Design the post that carries one front corner of a robot's load deck. Two go into each robot, 300 a year.

It stands on a pair of upright steel lugs, each 8 mm thick and 36 mm long on top, with 21.6 mm between their inner faces. Take their top faces as zero height and the middle of the gap as the axis. The deck's underside bears at 112 mm, and an M8 screw comes down from it, reaching 16 mm into the post.

Keep clear of these:

- a wall 18 mm ahead of the axis, over the lowest 43 mm
- the edge of an electronics plate 14 mm to one side, at 43 to 45 mm
- an arm that swings between the lugs, up to 11 mm below their tops

The worst load is 600 N down together with 200 N sideways at the top. The lugs belong to a welded frame that moves a little with the heat, yet any deck must fit any frame.

Everything here is round about one axis, so the post is turned from S235 bar, which welds to the lugs.

A 21.4 mm pilot, 6 mm long, drops between the lugs and centres the post across them to 0.1 mm. It stops 5 mm above the swinging arm. Over it a collar, 32 mm in diameter and 5 mm thick, rests on both lugs, overlapping each by up to 5.2 mm. The collar still clears the wall by 2 mm.

The shank is 20 mm in diameter, which leaves 4 mm to the electronics plate. The side load bends it with 200 N × 112 mm = 22 N m, or 29 MPa, so room and thread set the diameter rather than strength.

The top has an M8 thread 20 mm deep for the 16 mm of screw. It is drilled and tapped through a jig after welding, so weld distortion does not shift it.

The part in FreeCAD (millimetres):

```python
"""Front post. Its pilot goes between a pair of pivot lugs, and its collar stands on both."""

import math
import FreeCAD as App
import Part
from FreeCAD import Vector

PITCH = {3: 0.5, 4: 0.7, 5: 0.8, 6: 1, 8: 1.25}  # ISO 261 coarse threads
POST_D = 20
POST_TOP = 266
POST_THREAD = 20
POST_COLLAR = (32, 5)
BUSH_FLANGE = 1
PIVOT_PLAY = 0.3
ROCKER_T = 19
PIVOT_LUG_TOP = 154
LUG_GAP = ROCKER_T + 2 * (BUSH_FLANGE + PIVOT_PLAY)


def chamfered(points):
    """(diameter, z) corners of a turned outline; a third number breaks that corner at 45 degrees."""
    out = []
    for k, (d, z, *size) in enumerate(points):
        for other in (points[k - 1], points[(k + 1) % len(points)]) if size else ():
            run = math.hypot((other[0] - d) / 2, other[1] - z)
            out.append((d + (other[0] - d) * size[0] / run, z + (other[1] - z) * size[0] / run))
        out += [] if size else [(d, z)]
    return out


def half_section(points):
    corners = [Vector(d / 2, 0, z) for d, z in chamfered(points)]
    return Part.Face(Part.makePolygon(corners + corners[:1]))


def drill_depth(thread_d, thread):
    """A blind tapped hole is drilled three pitches past its thread."""
    return thread + 3 * PITCH[thread_d]


def tapped_hole(place, d, thread):
    down = Vector(0, 0, -1)
    return Part.makeCylinder(d / 2, thread, place, down).fuse(
        Part.makeCylinder((d - PITCH[d]) / 2, drill_depth(d, thread), place, down)
    )


FRONT_POST_L = POST_TOP - PIVOT_LUG_TOP
FRONT_POST = [(0, -6), (LUG_GAP - 0.2, -6, 0.5), (LUG_GAP - 0.2, 0), (POST_COLLAR[0], 0), POST_COLLAR, (POST_D, POST_COLLAR[1]), (POST_D, FRONT_POST_L, 1), (0, FRONT_POST_L)]

post = half_section(FRONT_POST).revolve(Vector(0, 0, 0), Vector(0, 0, 1), 360)
post = post.cut(tapped_hole(Vector(0, 0, FRONT_POST_L), 8, POST_THREAD)).removeSplitter()

result = post
Part.show(result)
```
